This is the lower shell of a portable four-outlet mains block. Sizes are in mm from the block's middle at table level.
- The rim meets the cover at z = 26.5: lobes of radius 31 at (±27, ±27), joined by concave arcs of radius 16. Inside its outer 1 mm the cover is cut back 1.7 high, except across the cord's entry. Its ribs end at z = 30.5.
- Cover bosses end at z = 20, at (0, ±43.5), (38, 0) and (-25, 0). They take 2.9 x 9.5 screws from below, with 5.5 heads.
- A hollow foot, 6 across, comes down to z = 6 under each lobe's centre and brings 150 N.
- The feet hang from two carriers, whose plates begin at z = 12.6. Each plate has a notch of radius 4.5 round the screw at (0, 43.5) or (0, -43.5).
- Plug pins reach z = 3.5. Live bars cross x = 0 at z = 7.4.
- A cord up to 8 thick enters at (-49.5, 0), centred on the rim.
- Indoor use, V-0, opaque; 100,000 a year.

The shell must carry 150 N from any foot to the table, and close over wires without trapping them. I mould it in PC-ABS V0, parted at the rim, with 2 mm walls.

Each lobe is a bowl with a flat 32 mm across, right under the foot. A hollow prop stands there, 6 mm outside and 3.4 mm inside. The load is 150 N on about 18 mm², or 8 MPa, and the hollow avoids a thick lump. The floor's inside lies at z = 2, 1.5 mm below the pins.

Four pillars rise to the cover's bosses. Their 6 mm counterbores sink the screw heads deep inside, and their chamfered tops push wires aside. A tongue 1.5 mm high fits the cover's step with 0.2 mm play. Eight lugs reach z = 30, so they find the cover before the tongue does. At the cord the wall is thicker, with a 4 mm radius flare.

The part in CadQuery (millimetres):

```python
"""Base."""

import math
import cadquery as cq

PITCH = 54
LOBE = 31  # radius at the seam
SEAM = 26.5
WAIST = 16  # radius of the blend at the seam
WALL = 2
DRAFT = 0.5
HALF = PITCH / 2
WAIST_AT = HALF + math.sqrt((LOBE + WAIST) ** 2 - HALF**2) - WAIST
BLEND_END = math.degrees(math.acos(HALF / (LOBE + WAIST)))
WELLS = [(x * HALF, y * HALF) for y in (-1, 1) for x in (-1, 1)]
BASE_FORM = (16, -SEAM, 0.7, 60)
REBATE, TONGUE_H = 1, 1.5
PLAY = 0.2  # a side, at the seam
LEAD_IN = 0.5
WEB_X = 30.6
WAIST_RIB_ANGLE = 50
BOSS_END = 20
WAIST_SCREW_Y, RIGHT_SCREW_X, LEFT_SCREW_X = 43.5, 38, -25
CASE_SCREWS = [(0, -WAIST_SCREW_Y), (0, WAIST_SCREW_Y), (RIGHT_SCREW_X, 0), (LEFT_SCREW_X, 0)]
SCREW_CLEAR = 3.3
MOUTH = 0.3
COUNTERBORE, PILLAR_D, PILLAR_LEAD = 6, 8, 0.8
SCREW_SEAT = BOSS_END - WALL
LOCATOR_W, LOCATOR_L, LOCATOR_TOP, LOCATOR_IN = 3, 2.2, 30, 0.7
CORD_MOST = 8
CORD_PLAY = 0.1
BELL_L, BELL_R, BELL_ANGLE, BELL_SIDES = 4, 4, 65, 0.35  # sideways it flares by this share, as the waist does the rest
BELL_PAD_W, BELL_SEAM_W = 11.6, 16  # the wall is thickened behind it, and the tongue stops short of it
TROUGH_END = 6
PROP_D, PROP_BORE = 6, 3.4
LEAN = math.tan(math.radians(DRAFT))


def pin(d, root, tip):
    """A round boss or core pin with draft: d across on the level root, thinner on the level tip."""
    length = abs(tip - root)
    cone = cq.Solid.makeCone(d / 2, d / 2 - LEAN * length, length, cq.Vector(0, 0, root), cq.Vector(0, 0, tip - root))
    return cq.Workplane(obj=cone)


def rib(x, y, length, width, root, tip):
    """A straight wall with draft, its length along x and its width along y."""
    return cq.Workplane(origin=(x, y, root)).rect(length, width).extrude(tip - root, taper=DRAFT)


def led_in(body, size=MOUTH):
    """The solid with a chamfer round its top."""
    return body.faces(">Z").edges().chamfer(size)


def meridian(inset, t):
    """Radius and level on a lobe's conic profile, from the crown (t = 0) to the seam (t = 1)."""
    crown, rise, fullness, _ = BASE_FORM
    a, b, c = (1 - t) ** 2, 2 * fullness * t * (1 - t), t * t
    r = (a * crown + (b + c) * LOBE) / (a + b + c)
    z = SEAM + (a + b) * rise / (a + b + c)
    normal_r = abs(rise) * t * (fullness * t + 1 - t)
    normal_z = math.copysign(LOBE - crown, rise) * (1 - t) * (fullness * (1 - t) + t)
    size = math.hypot(normal_r, normal_z)
    return r - inset * normal_r / size, z - inset * normal_z / size


def on_lobe(inset, t, angle):
    """That point of the front left lobe, turned from +x toward the front by the angle."""
    r, z = meridian(inset, t)
    a = math.radians(angle)
    return cq.Vector(r * math.cos(a) - HALF, -r * math.sin(a) - HALF, z)


def rolling_ball(angle):
    """The ball that blends the two front lobes, at this angle round the left one: the t that it touches, its centre and its radius."""
    share = (BLEND_END - angle) / (BLEND_END + 45)
    radius = 1 / (1 / WAIST + (1 / BASE_FORM[3] - 1 / WAIST) * share * share * (3 - 2 * share))
    low, high = (0, 1) if share > 1e-9 else (1, 1)
    while high - low > 1e-11:
        t = (low + high) / 2
        if meridian(-radius, t)[0] < HALF / math.cos(math.radians(angle)):
            low = t
        else:
            high = t
    return high, on_lobe(-radius, high, angle), radius


def blend_stations(count=36, fine=120):
    """The angles of the blend's sections, evenly spaced from the middle hollow to the seam."""

    def angle(k):
        return BLEND_END - (BLEND_END + 45) * (1 - k / fine) ** 2

    spots = [on_lobe(0, rolling_ball(angle(k))[0], angle(k)) for k in range(fine + 1)]
    run = [0]
    for a, b in zip(spots, spots[1:]):
        run.append(run[-1] + (b - a).Length)
    stations = []
    for k in range(count):
        s = run[-1] * k / count
        i = max(j for j in range(fine) if run[j] <= s)
        stations.append(angle(i + (s - run[i]) / (run[i + 1] - run[i])))
    return stations + [BLEND_END]


def blend_section(inset, angle):
    """One section of the blend: the arc round the ball from the left lobe to the right one, its middle, and the wire that closes it on the ball's side."""
    t, centre, radius = rolling_ball(angle)
    touch = on_lobe(inset, t, angle)
    across = cq.Vector(-touch.x, touch.y, touch.z)
    outward = (cq.Vector(0, touch.y, touch.z) - centre).normalized()
    middle = centre + outward * (radius + inset)
    apex = middle - outward * 10
    arc = cq.Edge.makeThreePointArc(touch, middle, across)
    wire = cq.Wire.assembleEdges([arc, cq.Edge.makeLine(across, apex), cq.Edge.makeLine(apex, touch)])
    return arc, middle, wire


def turned(shape, k):
    """The shape after k quarter turns about the middle."""
    return shape.rotate(cq.Vector(0, 0, 0), cq.Vector(0, 0, 1), 90 * k)


def skin(inset=0):
    """The solid cloverleaf below the seam, inset from the outer face."""
    # Four lofted blends.
    sections = [blend_section(inset, angle) for angle in blend_stations()]
    loft = cq.Solid.makeLoft([wire for _, _, wire in sections])
    halfway = cq.Vertex.makeVertex(*sections[len(sections) // 2][1].toTuple())
    blend = min(loft.Faces(), key=lambda face: face.distance(halfway))
    blends = [turned(blend, k) for k in range(4)]
    # Four revolved lobes, trimmed to the blends and to the seam.
    profile = cq.Edge.makeSpline([on_lobe(inset, k / 30, 135) for k in range(34)], parameters=[float(k) for k in range(34)])
    past_seam = cq.Edge.makeSpline(
        [on_lobe(inset, 1 + 0.05 * math.sin(math.pi * k / 40), BLEND_END - (90 + 2 * BLEND_END) * k / 40) for k in range(41)]
    )
    window = cq.Wire.assembleEdges([
        min(blends[0].Edges(), key=lambda e: e.Center().x),
        past_seam,
        min(blends[3].Edges(), key=lambda e: e.Center().y),
    ])
    ring = cq.Solid.revolve(
        cq.Wire.assembleEdges([profile, cq.Edge.makeLine(profile.endPoint(), profile.startPoint())]),
        [],
        360,
        cq.Vector(-HALF, -HALF, 0),
        cq.Vector(-HALF, -HALF, 1),
    )
    lobe = cq.Workplane(obj=ring).faces("%REVOLUTION").val().addHole(window)
    seam = cq.Face.makePlane(4 * PITCH, 4 * PITCH, (0, 0, SEAM), (0, 0, 1))
    below = [face for face in lobe.split(seam).Faces() if face.Center().z < SEAM]
    sides = blends + [turned(face, k) for k in range(4) for face in below]
    # The hollow in the middle, where the ball rests on all four lobes.
    _, centre, radius = rolling_ball(-45)
    corner = (sections[0][0].startPoint() - centre) * 3
    c = corner.x
    rect = [centre + cq.Vector(x, y, corner.z) for x, y in ((c, c), (-c, c), (-c, -c), (c, -c))]
    wires = [cq.Wire.makePolygon([centre, rect[k - 1], rect[k]], close=True) for k in range(4)]
    wires.append(cq.Wire.makePolygon(rect, close=True))
    pyramid = cq.Solid.makeSolid(cq.Shell.makeShell([cq.Face.makeFromWires(w) for w in wires]))
    hollow = (
        cq.Workplane()
        .sphere(radius + inset)
        .rotate((0, 0, 0), (0, 1, 0), 90)
        .translate(centre)
        .intersect(cq.Workplane(obj=pyramid))
        .faces("%SPHERE")
        .val()
    )
    # The four flat crowns and the seam close it.
    rims = [
        e
        for face in sides
        for e in face.Edges()
        if any(all(abs(e.positionAt(u).z - z) < 1e-4 for u in (0, 0.5, 1)) for z in (SEAM, profile.startPoint().z))
    ]
    flats = [cq.Face.makeFromWires(w) for w in cq.Wire.combine(rims, 1e-4)]
    solid = cq.Solid.makeSolid(cq.Shell.makeShell([*sides, hollow, *flats])).fix()
    return cq.Workplane(obj=solid)


def outline(inset=0):
    """The cloverleaf as a flat wire on the seam."""
    touch, tip = on_lobe(inset, 1, BLEND_END), HALF + (LOBE - inset) / math.sqrt(2)
    wire = cq.Workplane(origin=(0, 0, SEAM)).moveTo(touch.y, touch.x)
    for c, s in ((1, 0), (0, 1), (-1, 0), (0, -1)):
        lobe_mid, lobe_end, waist_mid, waist_end = [
            (c * x - s * y, s * x + c * y)
            for x, y in ((-tip, -tip), (touch.x, touch.y), (0, inset - WAIST_AT), (-touch.x, touch.y))
        ]
        wire = wire.threePointArc(lobe_mid, lobe_end).threePointArc(waist_mid, waist_end)
    return wire.close()


def cord_way():
    """The bell-mouthed way for the cord through the left waist"""
    # x outward from the throat, y the flare
    middle, end = [
        (BELL_R * math.sin(a), BELL_R * (1 - math.cos(a)))
        for a in (math.radians(BELL_ANGLE / 2), math.radians(BELL_ANGLE))
    ]
    bell = (
        cq.Workplane()
        .moveTo(-2 * MOUTH, 0)
        .lineTo(0, 0)
        .threePointArc(middle, end)
        .polarLine(BELL_R, BELL_ANGLE)
        .wire()
        .val()
    )
    sections = [
        cq.Wire.makeEllipse(
            CORD_MOST / 2 + CORD_PLAY + point.y,
            CORD_MOST / 2 + BELL_SIDES * point.y,
            cq.Vector(BELL_L - MOUTH - WAIST_AT - point.x, 0, SEAM),
            cq.Vector(1, 0, 0),
            cq.Vector(0, 0, 1),
        )
        for point in bell.positions([k / 10 for k in range(11)])
    ]
    return cq.Workplane(obj=cq.Solid.makeLoft(sections))


def bell_pad(root):
    """The thicker wall behind the bell mouth, from the level root to the seam"""
    return rib(-WAIST_AT, 0, 2 * BELL_L, BELL_PAD_W, root, SEAM)


def seam_band(inset):
    """What the tongue takes above the seam; it stops short of the bell mouth."""
    gap = cq.Workplane(origin=(-WAIST_AT, 0, SEAM)).box(2 * BELL_SEAM_W, BELL_SEAM_W, 4 * TONGUE_H)
    return outline(inset).extrude(TONGUE_H).cut(gap)


def counterbore():
    """The counterbore and clearance hole of one case screw."""
    clearance = cq.Workplane(origin=(0, 0, SCREW_SEAT)).circle(SCREW_CLEAR / 2).extrude(WALL)
    return pin(COUNTERBORE + 2 * LEAN * SCREW_SEAT, 0, SCREW_SEAT).union(clearance)


def base_inside():
    """All that stands in the base's shell"""
    root = WALL / 2
    # The bell mouth's pad.
    inside = bell_pad(root)
    # Screw pillars; their lead-ins find the carriers' notches and push wires aside.
    pillar = led_in(pin(PILLAR_D + 2 * LEAN * BOSS_END, root, BOSS_END), size=PILLAR_LEAD)
    for x, y in CASE_SCREWS:
        inside = inside.union(pillar.translate((x, y, 0)))
    # A prop for the carrier under each well.
    prop = pin(PROP_D, root, TROUGH_END).cut(pin(PROP_BORE, TROUGH_END, root))
    for x, y in WELLS:
        inside = inside.union(prop.translate((x, y, 0)))
    # Lugs that lead the cover onto the tongue, each tied to the shell.
    reach = LOBE - WALL - LOCATOR_L / 2 - LOCATOR_IN
    lug = led_in(rib(reach, 0, LOCATOR_L, LOCATOR_W, root, LOCATOR_TOP)).union(
        rib(reach + LOCATOR_L / 2, 0, WALL, WALL, root, SEAM - LEAD_IN)
    )
    places = [(x, y, WAIST_RIB_ANGLE if x < 0 else 180 - WAIST_RIB_ANGLE) for x, y in WELLS]
    places += [(x, y, 90) for x in (-WEB_X, WEB_X) for y in (-HALF, HALF)]
    for x, y, angle in places:
        inside = inside.union(lug.rotate((0, 0, 0), (0, 0, 1), math.copysign(angle, y)).translate((x, y, 0)))
    outside = cq.Workplane().box(4 * PITCH, 4 * PITCH, SEAM, centered=(True, True, False)).cut(skin(WALL / 2))
    return inside.cut(outside)


def make_base():
    base = (
        skin()
        .union(seam_band(REBATE + PLAY))
        .cut(skin(WALL))
        .cut(outline(WALL).extrude(TONGUE_H))
        .union(base_inside())
        .cut(cord_way())
    )
    screw = counterbore()
    for x, y in CASE_SCREWS:
        base = base.cut(screw.translate((x, y, 0)))
    return base


result = make_base()
```
